Job: join a hollow brush core to the steel shaft end that carries and drives it. One at each end; 100 a year.

Core, measured from its end face:
- 100 mm outside; three M6 threaded ports at 120 degrees, 36 mm from the axis.
- The ports' bosses leave a 59 mm opening in the middle.
- Loose discs with a 100.6 mm bore are stacked on the core, flush with its end, and must be kept on.

Shaft end:
- 19.97 mm diameter, 49.5 mm long from a 26 mm shoulder, which bears on the hub's outer face.
- Key 6 × 6 × 32 mm, its middle 25 mm from the shoulder.
- An M8 screw with a 30 mm washer pulls the shaft tight from inside.

Loads: 14 N m, reversing, and half of a 9 kg brush. Wet service.

The hub has to centre, drive and clamp. A turned piece in 6061 does all three and stays light.

Its flange is 115 mm across and 8 mm thick, so it covers the last disc by about 7 mm all round. A 58.6 mm pilot, 42 mm long, sits between the core's three bosses with 0.2 mm of play on each side. Three 6.6 mm holes take the M6 screws; at 14 N m each sees 14 / (3 × 0.036) = 130 N.

Flange and pilot together make the bore 50 mm long. The shaft end is 0.5 mm shorter, so the inner screw clamps the hub against the shoulder and not the shaft against its own washer. The long bore also holds the shaft straight.

The key presses on the aluminium with 1,400 N / (2.5 × 26 mm) = 22 MPa, which is low. Pilot and bore are turned in one chucking to run true, and the keyway is broached.

CAD program (build123d, mm):

```python
"""Brush hub."""

from build123d import *

LEAD_IN = 0.8  # chamfer on the pilot's end, the flange's outer edge and both ends of the bore
CLEAR = {3: 3.4, 4: 4.5, 5: 5.5, 6: 6.6, 8: 9, 10: 11, 12: 14.5}  # ISO 273 clearance holes
KEYWAYS = 3
PORT_R = 36
FLANGE_D, FLANGE_T, PILOT_D, PILOT_L = 115, 8, 58.6, 42
BORE = 20
KEY = (6, 6, 32)
KEY_ROOF = 12.8


def stepped(*steps):
    """Half section of a turned part, from (diameter, from, to) for each step."""
    with BuildSketch(Plane.XZ) as section:
        for d, start, end in steps:
            with Locations((0, start)):
                Rectangle(d / 2, end - start, align=(Align.MIN, Align.MIN))
    return section.sketch


def rims(part, *heights):
    """The round edges at these heights."""
    return [edge for edge in part.edges().filter_by(GeomType.CIRCLE) if any(abs(edge.center().Z - z) < 0.001 for z in heights)]


with BuildPart() as hub:
    revolve(stepped((PILOT_D, -PILOT_L, 0), (FLANGE_D, 0, FLANGE_T)), axis=Axis.Z)
    Hole(BORE / 2)
    chamfer(rims(hub, -PILOT_L, FLANGE_T), LEAD_IN)
    Box(KEY_ROOF, KEY[0], 4 * PILOT_L, align=(Align.MIN, Align.CENTER, Align.CENTER), mode=Mode.SUBTRACT)
    with PolarLocations(PORT_R, KEYWAYS):
        Hole(CLEAR[6] / 2)

result = hub.part
```
